This facing is glued to the front of a banjo's peghead, gives it its outline, which the wood behind will follow, and carries an ornament in 1 mm pearl sheet; both drawings are open, but our finest cutter is 1 mm. Measured from the middle of the nut's back edge, where the neck is 32 mm wide, four tuners pass through 10 mm holes 18.7 mm to each side at 48 mm and 24.3 mm to each side at 118 mm, and clamp it under 14 mm washers. A key pocket 10 mm wide and ending 29.2 mm from the nut must stay open, and its cover is held by 2.2 mm screws 8.5 mm to each side at 6 mm and on the centre line at 32.5 mm. We need 2,000 a year.

I rout the facing from 2 mm maple and lacquer it black, so the pearl stands out. Half the thickness goes to the inlay pockets, which leaves 1 mm of wood under them and the pearl flush.

The outline is a fiddle shape 166 mm long and 79 mm across at its widest. It swells around each pair of tuners, leaving more than 4 mm of wood beside every hole and room for the washers, and narrows to about 39 mm between them.

Nine pearl pieces fill the middle and the tip. Their pockets are 0.1 mm larger all round for glue, and no leaf tip is finer than 1.2 mm, so the 1 mm cutter gets into every corner of the pockets. It can't cut sharp notches between the pearl's leaves, though: at the top of the clover a sharp wood point would reach about 1 mm further than the cutter can open the pearl, and the pearl wouldn't drop in. So I round the wood points between leaves to a 0.4 mm radius. I ask the pearl's designer to round its notches to 0.5 mm, the cutter's own radius, which keeps the 0.1 mm for glue. The key opening is a round-ended slot 10 mm wide, from 2 to 29.5 mm, which leaves a strip of wood against the nut. The cover's screws pass through 2.3 mm clearance holes and grip the peghead behind.

The part in CadQuery (millimetres):

```python
"""Peghead face."""

import cadquery as cq

NUT_T = 5
KEY_Y = (8, 33.5)
KEY_W = 10
FACE_T = 2
PEG_HALF = [(16, 0), (16.2, 7), (16.3, 14), (17, 26), (20, 34), (23.5, 38.5), (28.5, 43), (30, 48), (29, 54), (28, 62), (28.7, 69.5),
            (19.7, 90), (33.5, 110), (35.3, 127), (39.5, 142), (33.5, 145.5), (30, 152), (23, 153.3), (17, 157.5), (9.3, 163.7), (0, 166)]
TUNER_AT = [(-18.7, 48), (-24.3, 118), (24.3, 118), (18.7, 48)]
TUNER_HOLE = 10
COVER_SCREWS = [(-8.5, 6), (8.5, 6), (0, 32.5)]
INLAY_T, TIP, GLUE = 1, 1.2, 0.1
POINT_R = 0.4  # wood points between leaves; with GLUE it makes the 0.5 mm radius of the pearl's notches


def both_sides(half):
    return half + [tuple(-v if i % 2 == 0 and i < len(s) - 1 else v for i, v in enumerate(s)) for s in half]


ORNAMENT = {
    "Crest": [(0, 163.5, 0, 159, 0, 155, 5)] + both_sides([(0.5, 162, 2.3, 158.5, 4, 156.5, 2), (1, 162.5, 10.5, 159.5, 17, 153.5, 2.5), (15.5, 155, 23, 150, 29.5, 144, 3),
                                                           (22.5, 150.5, 26, 149, 28.5, 150, 2), (9, 160.5, 11, 157.5, 11.5, 154.5, 2)]),
    "Clover": [(0, 121, 0, 114, 0, 107, 1.5), (0, 111, 0, 100, 0, 94.5, 6.5)] + both_sides([(0.5, 120, 2, 125.5, 2.5, 129.5, 3.5), (0.5, 119, 5, 122.5, 8, 125.5, 4), (2, 120, 6, 120.5, 9, 119.5, 3.5),
                                                                                          (0.5, 118, 4.5, 116, 7, 114, 3), (0.5, 115, 3.5, 108.5, 8, 103, 2)]),
    "Fleur": [(0, 87, 0, 80, 0, 66, 4.5), (-4.5, 80, 0, 80, 4.5, 80, 2.5), (-4, 67, 0, 67.5, 4, 67, 3.5), (-3, 86, 0, 85, 3, 86, 3.5)]
    + both_sides([(1, 69, 6, 78, 11, 75.5, 4), (1, 86, 5.5, 92.5, 11, 91.5, 3), (1, 66.5, 10, 61.5, 20, 61.5, 2.5), (11, 61, 18, 59.5, 24, 58, 2.5)]),
    "Scroll": [(22.5, 128.5, 14.5, 122, 15, 108, 3.5), (11.5, 115.5, 14, 109, 14.5, 97, 5.5), (12, 102, 14, 95, 17, 83, 4.5), (16.5, 85, 19.5, 77, 24.5, 70, 2), (13, 83.5, 15.5, 83, 17.5, 81.5, 2)],
    "Large pearl": [(33, 141, 5.5)],
    "Small pearl": [(8.5, 87.5, 4)]}
PAIRED = ("Scroll", "Large pearl", "Small pearl")


def peghead_outline():
    points = PEG_HALF + [(-x, y) for x, y in reversed(PEG_HALF[:-1])]
    outline = cq.Workplane("XY").moveTo(*points[0])
    for i in range(1, len(points) - 1, 2):
        outline = outline.threePointArc(points[i], points[i + 1])
    return outline.close()


def leaf_points(stroke, grow=0):
    """Eight points round a leaf: four three-point arcs."""
    a, m, b = (complex(*stroke[i:i + 2]) for i in (0, 2, 4))
    ta, tm, tb = (t / abs(t) for t in ((m - a) * (b - a) / (b - m), (m - a) * (b - m) / (b - a), (b - m) * (b - a) / (m - a)))
    tip, half = TIP / 2 + grow, stroke[6] / 2 + grow
    points = [a - 1j * ta * tip, m - 1j * tm * half, b - 1j * tb * tip, b + tb * tip, b + 1j * tb * tip, m + 1j * tm * half, a + 1j * ta * tip, a - ta * tip]
    return [(p.real, p.imag) for p in points + points[:1]]


def leaves(strokes, grow):
    """Leaves that meet are spread by POINT_R; pocket() draws their common outline in again, which rounds the wood points."""
    body = cq.Workplane("XY")
    for stroke in strokes:
        leaf = cq.Workplane("XY", origin=(0, 0, FACE_T - INLAY_T))
        if len(stroke) == 3:
            leaf = leaf.moveTo(*stroke[:2]).circle(stroke[2] / 2 + grow)
        else:
            points = leaf_points(stroke, grow)
            leaf = leaf.moveTo(*points[0])
            for i in (1, 3, 5, 7):
                leaf = leaf.threePointArc(points[i], points[i + 1])
            leaf = leaf.close()
        if len(strokes) > 1:  # a lone pearl has no wood points
            leaf = leaf.offset2D(POINT_R)
        body = body.union(leaf.extrude(INLAY_T))
    return body


def pocket(strokes):
    """The sprig's outer outline, filled and sunk into the face."""
    outline = leaves(strokes, GLUE).faces("<Z").val().outerWire()
    outlines = outline.offset2D(-POINT_R) if len(strokes) > 1 else [outline]
    return cq.Workplane("XY").add(outlines).toPending().extrude(INLAY_T)


face = (
    peghead_outline()
    .pushPoints([(0, (2 + KEY_Y[1] - NUT_T + 1) / 2)])
    .slot2D(KEY_Y[1] - NUT_T + 1 - 2, KEY_W, 90)
    .pushPoints(TUNER_AT)
    .circle(TUNER_HOLE / 2)
    .pushPoints(COVER_SCREWS)
    .circle(1.15)
    .extrude(FACE_T)
)

for name, strokes in ORNAMENT.items():
    inlay = pocket(strokes)
    face = face.cut(inlay)
    if name in PAIRED:
        face = face.cut(inlay.mirror("YZ"))

result = face
```
